The beam nozzle's side covers need something to stand on. Please design the lower support that reaches from the nozzle's structural arm out to the cover.

Measure from the isocentre, x away from the beam, z toward the source. The arm is a 40 mm steel plate that we can weld to; its outer face is upright at x = 300. The cover's seat is centred at x = 576.7, z = 950.1, and faces outward and down, 30.3 degrees below level. There an M6 stud comes in square to the seat, through 4 mm of sheet, with 6 mm left for your part.

The nozzle turns right round, so the cover's weight pulls every way in the x-z plane: 35 N per support. Someone leaning on it adds 300 N from any side. Both act up to 27 mm outside the seat. Dry indoor air. Twelve a year.

This is a short cantilever with one slanting end, so a flat piece of 12 mm S355 does it, laser-cut and welded to the arm. It is 60 mm wide and runs from x = 300 to 559 on its lower edge and to 594 on its upper one. That puts the end face square to the stud, and the cover seats flat without a wedge.

The worst push is sideways, across the plate's thin direction: 300 N at about 0.30 m is 90 N m. Over 60 x 12² / 6 = 1440 mm³ that gives 63 MPa at the weld, less than a fifth of the steel's yield.

The M6 thread goes into the middle of the cut edge, 14 mm deep, with 3 mm of steel either side of it. A thinner plate would leave too little there. The hole is tapped before welding, and the thread is masked when the whole frame is painted.

The part in build123d (millimetres):

```python
"""Lower hatch bracket, lying flat: from the isocentre, x runs away from the beam and y toward the source (the brief's z); z is the plate's thickness."""

from collections import namedtuple
from math import acos, atan2, cos, radians, sin, tan
from build123d import *

PANEL = 4
DRAFT = 1.5
NOZZLE_FOOT = 740
NOZZLE_HALF = 466
NOZZLE_FLARE = 0.585
HATCH_Z = 1290
FLANK_HALF = 250
HATCH_POST_AT = (400, 85)
BRACKET_W = 60
BRACKET_T = 12
GIRDER_IN = 260
GIRDER_T = 40
Z = Vector(0, 0, 1)
GIRDER_OUT = GIRDER_IN + GIRDER_T
PITCH = {3: 0.5, 4: 0.7, 5: 0.8, 6: 1, 8: 1.25, 10: 1.5, 12: 1.75, 16: 2, 20: 2.5, 24: 3}
Drilling = namedtuple("Drilling", "at along d depth tap thread seat sunk cone reamed", defaults=(0, 0, 0, 0, 0, False))


def tapped(m, points, along, thread, through=False):
    """Tapped holes; a blind one is drilled three pitches deeper than its thread."""
    thread += 2 * PITCH[m] * through
    return [Drilling(Vector(p), along, m - PITCH[m], thread + (2 if through else 3) * PITCH[m], m, thread) for p in points]


def drilled(holes):
    """The room that the drills, taps and counterbores leave."""
    rooms = []
    for h in holes:
        r = h.d / 2
        mouth = [(h.seat / 2, -3), (h.seat / 2, h.sunk), (r, h.sunk)] if h.seat else [(h.cone / 2, -3), (h.cone / 2, 0), (r, h.cone / 2 - r)] if h.cone else [(h.tap / 2, -3), (h.tap / 2, h.thread), (r, h.thread)] if h.tap else [(r, -3)]
        outline = Wire.make_polygon([(a, 0, b) for a, b in [(0, -3), *mouth, (r, h.depth), (0, h.depth + 0.6 * r)]])
        rooms.append(Solid.revolve(Face(outline), 360, Axis.Z).moved(Plane(h.at, z_dir=h.along).location))
    return rooms


def rounded_line(corners, closed=True):
    """Lines and arcs through corners (x, y) or (x, y, radius)."""
    points, stops = [Vector(c[0], c[1]) for c in corners], []
    for k, p in enumerate(points):
        if len(corners[k]) < 3:
            stops.append([p])
            continue
        a, b, r = (points[k - 1] - p).normalized(), (points[(k + 1) % len(points)] - p).normalized(), corners[k][2]
        half = acos(a.dot(b)) / 2
        stops.append([p + a * (r / tan(half)), p + (a + b).normalized() * (r / sin(half) - r), p + b * (r / tan(half))])
    edges = []
    for k, stop in enumerate(stops):
        edges += [Edge.make_three_point_arc(*stop)] if len(stop) == 3 else []
        if closed or k + 1 < len(stops):
            edges.append(Edge.make_line(stop[-1], stops[(k + 1) % len(stops)][0]))
    return edges


def outline(corners, inset=0.0):
    """A face inside such corners, facing up."""
    area = sum(p[0] * q[1] - p[1] * q[0] for p, q in zip(corners, [*corners[1:], corners[0]]))
    wire = Wire(rounded_line(corners if area > 0 else corners[::-1]))
    face = Face(wire.offset_2d(-inset, kind=Kind.INTERSECTION) if inset else wire)
    return face if face.normal_at().Z > 0 else -face


def plate(face, thickness, holes=(), windows=()):
    """A flat piece on z = 0."""
    with BuildPart() as part:
        with BuildSketch():
            add(face)
            if windows:
                add(list(windows), mode=Mode.SUBTRACT)
        extrude(amount=thickness)
        if holes:
            add(drilled(holes), mode=Mode.SUBTRACT)
    return part.part


def nozzle_half(z):
    return NOZZLE_HALF + NOZZLE_FLARE * (z - NOZZLE_FOOT)


FLARE = atan2(NOZZLE_FLARE, 1)
UP_FLANK, OFF_FLANK = Vector(sin(FLARE), cos(FLARE)), Vector(cos(FLARE), -sin(FLARE))
FLANK_IN = FLANK_HALF * tan(radians(DRAFT))
HATCH_AT = Vector(nozzle_half(HATCH_Z), HATCH_Z) - OFF_FLANK * FLANK_IN
BRACKET_ENDS = [HATCH_AT + UP_FLANK * (s * HATCH_POST_AT[0]) - OFF_FLANK * PANEL for s in (-1, 1)]
BRACKET_HOLES = [tapped(6, [end + Z * BRACKET_T / 2], -OFF_FLANK, 14) for end in BRACKET_ENDS]
k = 0

low, high = (BRACKET_ENDS[k] + UP_FLANK * (s * BRACKET_W / 2 / UP_FLANK.Y) for s in (-1, 1))

result = plate(outline([(GIRDER_OUT, low.Y), (low.X, low.Y), (high.X, high.Y), (GIRDER_OUT, high.Y)]), BRACKET_T, BRACKET_HOLES[k])
```
